This is the left half of the flared cover round a robot's base. Hands press on it, but it carries no weight. Datum: table under the axle's middle; x left, y back, z up.

- The right half meets it at x 0; both go on sideways over the finished chassis.
- Floor plate: underside z 26.7, M3 at (14, 34) and (24, 90).
- Waist plate: top z 133.2, M3 at (35, 32).
- The trunk's shell stands above z 163, 94 wide, y −6 to 66.
- A fixed 31 mm bearing cup passes out along the axle, z 54; the wheel begins at x 79.
- A skid's post, 7 × 19 along y, passes at (64.5, 0), and a 24 mm castor cup at (0, 110).
- The rear battery hatch is 76 wide, from z 29 up to the line z = y + 19.

Electronics inside need air. 40 a year; its looks will change.

With 40 a year and a shape that will change, a mould makes no sense. I print it in PA12 powder, which also allows the hollow wheel pod and the undercut seam, and paint the outside.

The wall is 2.5 mm, and 2.2 mm across the pod's end. The pod closes at x 77.5, 1.5 mm short of the wheel, and its opening is 34 mm, 1.5 mm clear of the bearing cup all round.

Two posts rise to the floor plate, with 4 mm of nylon over the screw heads, and a lug sits on the waist plate. Three screws hold the half.

A tongue along the middle seam reaches 2 mm into the other half and keeps the two skins level. A second tongue stands 3 mm up inside the trunk's shell. The hatch has a 0.4 mm gap, and the skid's post 0.5 mm on each side. Three slots of 10 × 2.5 mm in the flank let air through.

The part in FreeCAD (millimetres):

```python
"""Left skirt. With the tongue of the middle seam."""

import math
import FreeCAD as App
import Part
from FreeCAD import Vector

AXLE_Z = 54  # also the tyre's radius
BODY_Y = 30  # the trunk stands behind the axle, between the wheels and the castor
WAIST_Z = 163
PITCH_Z = 294  # shoulder pitch axis
WALL = 2.5
FIT = 0.25
LAP, LIP = 2, 1.5  # a lap's overlap, and its tongue's thickness
SEAM = 0.1
SKIRT = [(10, 50, -30, 133, 3), (25, 54, -41, 140, 2.9), (40, 57, -46, 142, 2.8), (55, 59, -48, 140, 2.5), (72, 60, -47, 129, 2.1), (95, 60, -43, 107, 2), (118, 58.5, -35, 87, 2.2),
    (138, 55.5, -24, 74, 2.6), (152, 51, -13, 69, 2.9), (WAIST_Z, 47, BODY_Y - 36, BODY_Y + 36, 3), (200, 36, 8, 56, 3)]
SKIRT_FULL, BELLY_Z, BELLY_ROUND = 3, 16, 20
POD_R, POD_X, POD_WALL, POD_BLEND = 36, 77.5, 2.2, 16
TORSO_TOP = 324
TORSO = [(WAIST_Z, 47, -36, 36, 3), (180, 49.5, -38, 37, 3.1), (200, 53, -40, 39, 3.3), (225, 57.5, -43, 41, 3.4), (250, 60.5, -45, 43, 3.5), (275, 62.5, -45, 44, 3.5),
    (294, 62.5, -44, 43, 3.5), (TORSO_TOP, 61, -42, 41, 3.3)]
SKIRT_VENTS = [(46, 144), (49, 137), (52, 130)]
VENT = (10, 2.5)
M3_CLEAR = 3.4
M3_HEAD = 6.4
M3_BOSS = 8
FLOOR, FLOOR_Z, PLATE = 4, 26.7, 2.5  # the steel floor plate lies on the castor's lock nut; the waist plate's thickness
DECK_Z = FLOOR_Z + FLOOR
CASTOR_Y = 110
SKID_SCREWS = [(64.5, -6), (64.5, 6)]
SKID_POST = 7
STANDOFF_L = 100
WAIST_PLATE_Z = DECK_Z + STANDOFF_L
FOOT_Z, FOOT = WAIST_PLATE_Z + PLATE, 4
SKIRT_FOOT, DRAWER_FOOT, SKIRT_LUG = (14, 34), (24, 90), (35, BODY_Y + 2)
HATCH_HALF, HATCH_Z, HATCH_RISE, HATCH_GAP = 38, 29, 19, 0.4  # its upper edge lies where z - y is HATCH_RISE
CARRIER_D = 31


def rod(x, y, d, z0, z1):
    """A boss or a hole along z."""
    return Part.makeCylinder(d / 2, z1 - z0, Vector(x, y, z0))


def block(x, y, z):
    """A box between the limits x, y and z; a single number is a width about the middle."""
    (x0, x1), (y0, y1), (z0, z1) = [v if isinstance(v, tuple) else (-v / 2, v / 2) for v in (x, y, z)]
    return Part.makeBox(x1 - x0, y1 - y0, z1 - z0, Vector(x0, y0, z0))


def slot(at, along, across, depth):
    """A slot about a point: along reaches to an end's centre, across to a side."""
    tip = Vector(along).normalize() * across.Length
    a, b, c, d = at - along - across, at + along - across, at + along + across, at - along + across
    outline = [Part.LineSegment(a, b), Part.Arc(b, at + along + tip, c), Part.LineSegment(c, d), Part.Arc(d, at - along - tip, a)]
    return Part.Face(Part.Wire([e.toShape() for e in outline])).extrude(depth)


def cut_all(shape, tools):
    for tool in tools:
        shape = shape.cut(tool)
    return shape


def running(points):
    """The length of the path up to each of its points."""
    run = [0.0]
    for a, b in zip(points, points[1:]):
        run.append(run[-1] + math.dist(a, b))
    return run


def locate(run, s):
    """The step of the path in which the length s falls, and the fraction of that step."""
    i = sum(r <= s for r in run) - 1
    return i, (s - run[i]) / (run[i + 1] - run[i])


def waist(inset, z0, z1):
    """The waist's outline, inset, as an upright prism."""
    _, half, front, back, n = TORSO[0]
    half -= inset
    edges = []
    for high in (back - inset, front + inset):  # halves to the front and the back
        fine = []
        for k in range(401):
            t = k * math.pi / 400
            rise = abs(math.sin(t)) ** (2 / n) if 0 < k < 400 else 0
            fine.append((half * math.copysign(abs(math.cos(t)) ** (2 / n), math.cos(t)), BODY_Y + high * rise))
        run = running(fine)
        points = [fine[0]]
        for k in range(1, 12):
            i, part = locate(run, run[-1] * k / 12)
            (xa, ya), (xb, yb) = fine[i], fine[i + 1]
            points.append((xa + (xb - xa) * part, ya + (yb - ya) * part))
        points.append(fine[-1])
        way = Vector(0, math.copysign(run[-1] / 12, high), 0)
        curve = Part.BSplineCurve()
        curve.interpolate(Points=[Vector(x, y, z0) for x, y in points], Parameters=[float(k) for k in range(13)], InitialTangent=way, FinalTangent=way * -1)
        edges.append(curve.toShape())
    return Part.Face(Part.Wire(edges)).extrude(Vector(0, 0, z1 - z0))


def eased(rows, z):
    """The sizes of a table of rows at height z, on smooth curves."""
    k = min(max(sum(r[0] <= z for r in rows) - 1, 0), len(rows) - 2)
    before, a, b, after = rows[max(k - 1, 0)], rows[k], rows[k + 1], rows[min(k + 2, len(rows) - 1)]
    h = b[0] - a[0]
    t = min(max((z - a[0]) / h, 0), 1)
    return [(1 + 2 * t) * (1 - t) ** 2 * a[i] + t * (1 - t) ** 2 * h * (b[i] - before[i]) / (b[0] - before[0]) + t * t * (3 - 2 * t) * b[i] + t * t * (t - 1) * h * (after[i] - a[i]) / (after[0] - a[0]) for i in range(1, len(a))]


def blended(a, b, reach):
    """The smaller of two distances, with the crease between them filled."""
    return min(a, b) - max(reach - abs(a - b), 0) ** 3 / (4 * reach**2)


def off_skirt(x, y, z):
    """How far a point lies outside the skirt, which is rounded at the belly and flows into the pods."""
    half, front, back, tail = eased(SKIRT, z)
    deep, full = (back - BODY_Y, tail) if y > BODY_Y else (BODY_Y - front, SKIRT_FULL)
    inside = (1 - (abs(x / half) ** full + abs((y - BODY_Y) / deep) ** full) ** (1 / full)) * half
    inside = blended(blended(inside, z - BELLY_Z, BELLY_ROUND), SKIRT[-1][0] - z, BELLY_ROUND)
    return blended(-inside, math.hypot(y, z - AXLE_Z) - POD_R, POD_BLEND)


def skirt_net(round_count=56, out_count=30, step=2.4):
    """Rings of points on the left half of the skirt, from the seam out to the pod's end, where they lie a step apart."""

    def skin(turn, lean):
        way, inner, outer = (math.sin(lean), math.cos(lean) * math.cos(turn), math.cos(lean) * math.sin(turn)), 0, 220
        for _ in range(24):
            r = (inner + outer) / 2
            inner, outer = (r, outer) if off_skirt(r * way[0], r * way[1], AXLE_Z + r * way[2]) < 0 else (inner, r)
        return inner * way[0], inner * way[1], AXLE_Z + inner * way[2]

    def spaced(curve, start, end, count, first=None, fine=150):
        run = running([curve(start + (end - start) * k / fine) for k in range(fine + 1)])
        first = first or run[-1] / count
        marks = [locate(run, first * k + (run[-1] - first * count) * (k / count) ** 2) for k in range(count)]
        return [start + (end - start) * (i + part) / fine for i, part in marks] + [end]

    turns = spaced(lambda t: skin(t, 0.55), -math.pi / 4, 7 * math.pi / 4, round_count)[:-1]
    return list(zip(*[[skin(t, lean) for lean in spaced(lambda a: skin(t, a), math.atan2(POD_X, POD_R), 0, out_count, step)[::-1]] for t in turns]))


RINGS = skirt_net()


def skirt_ring(k, wall, start=0):
    points = []
    flat_x = {0: 0, len(RINGS) - 1: POD_X}.get(k)
    for x, y, z in RINGS[k]:
        out = Vector(*[off_skirt(x + a, y + b, z + c) - off_skirt(x - a, y - b, z - c) for a, b, c in ((0.1, 0, 0), (0, 0.1, 0), (0, 0, 0.1))])
        out.normalize()
        point = Vector(x, y, z) - out * wall
        points.append(point if flat_x is None else Vector(flat_x, point.y, point.z))
    points = points[start:] + points[:start]
    curve = Part.BSplineCurve()
    curve.interpolate(Points=points, PeriodicFlag=True, Parameters=[float(i) for i in range(len(points) + 1)])
    return Part.Wire([curve.toShape()])


def skirt_body(wall=0.0):
    return Part.makeLoft([skirt_ring(k, wall) for k in range(len(RINGS))], True, False, False, 8)


def skirt_seam(wall, x0, x1):
    top = max(range(len(RINGS[0])), key=lambda i: RINGS[0][i][2])  # the outline closes above the waist, where it is cut away
    face = Part.Face(skirt_ring(0, wall, top))
    face.translate(Vector(x0, 0, 0))
    return face.extrude(Vector(x1 - x0, 0, 0))


CLEAR_WAY = 200


def hatch_outline(gap):
    """What the hatch takes of the tail, with that gap round it."""
    rise = HATCH_RISE + gap * math.sqrt(2)
    x = HATCH_HALF + gap
    outline = [(60, HATCH_Z - gap), (150, HATCH_Z - gap), (150, 150 + rise), (60, 60 + rise), (60, HATCH_Z - gap)]
    return Part.Face(Part.makePolygon([Vector(-x, y, z) for y, z in outline])).extrude(Vector(2 * x, 0, 0))


def skid_post(grow, z0):
    (x, front), (_, rear) = SKID_SCREWS
    return slot(Vector(x, 0, z0), Vector(0, (rear - front) / 2, 0), Vector(SKID_POST / 2 + grow, 0, 0), Vector(0, 0, FLOOR_Z - z0))


BALL_CASTOR_STEM_CUP = 24  # cup diameter


def skirt_half():
    """The left half of the skirt, without its tongue."""
    lip_in, feet = WALL + FIT + LIP, [SKIRT_FOOT, DRAWER_FOOT]
    lug_x, lug_y = SKIRT_LUG
    lug_half = (M3_BOSS + 1) / 2

    ledge = block((-5, 70), CLEAR_WAY, (WAIST_Z - 4, WAIST_Z + 60)).cut(waist(lip_in, WAIST_Z - 5, WAIST_Z + 61))
    rib = block((-5, 4), 300, (0, PITCH_Z)).cut(skirt_seam(lip_in, -6, 5))  # along the seam

    room = cut_all(skirt_body(WALL), [
        rib,
        block((POD_X - POD_WALL, 90), CLEAR_WAY, (0, 120)),
        ledge,
        *[rod(x, y, M3_BOSS + 2, 0, FLOOR_Z) for x, y in feet],
        rod(lug_x, lug_y, M3_BOSS + 1, FOOT_Z, FOOT_Z + FOOT),
        block((lug_x, lug_x + 30), (lug_y - lug_half, lug_y + lug_half), (FOOT_Z, FOOT_Z + FOOT)),
    ])

    half = skirt_body().cut(block((-5, 90), 300, (WAIST_Z, WAIST_Z + 60))).cut(room)
    half = half.fuse(waist(WALL + FIT + 0.1, WAIST_Z - 1, WAIST_Z + 3).cut(waist(lip_in - 0.1, WAIST_Z - 2, WAIST_Z + 4)))  # tongue inside the trunk

    tools = [
        block((-60, SEAM), 300, (0, PITCH_Z)),
        Part.makeCylinder((CARRIER_D + 3) / 2, 6, Vector(POD_X - 5, 0, AXLE_Z), Vector(1, 0, 0)),
    ]
    for x, y in feet:
        under = FLOOR_Z - FOOT
        tools.append(rod(x, y, M3_CLEAR, under, FLOOR_Z))
        tools.append(rod(x, y, M3_HEAD, under - 20, under))
    tools += [
        rod(lug_x, lug_y, M3_CLEAR, FOOT_Z, FOOT_Z + FOOT),
        hatch_outline(HATCH_GAP),
        skid_post(2 * FIT, 0),
        rod(0, CASTOR_Y, BALL_CASTOR_STEM_CUP + 3, 0, FLOOR_Z),
    ]
    length, width = VENT
    for y, z in SKIRT_VENTS:
        tools.append(slot(Vector(30, y, z), Vector(0, (length - width) / 2, 0), Vector(0, 0, width / 2), Vector(40, 0, 0)))
    return cut_all(half, tools)


tongue = cut_all(skirt_seam(WALL + FIT, -LAP, 1), [
    skirt_seam(WALL + FIT + LIP - 0.1, -LAP - 1, 2),
    block(20, 300, (WAIST_Z - 5, WAIST_Z + 60)),
    hatch_outline(HATCH_GAP + 0.5),
    block(20, (CASTOR_Y - 15, CASTOR_Y + 15), (0, FLOOR_Z)),
])
skirt = skirt_half().fuse(tongue).removeSplitter()

result = skirt
Part.show(result)
```
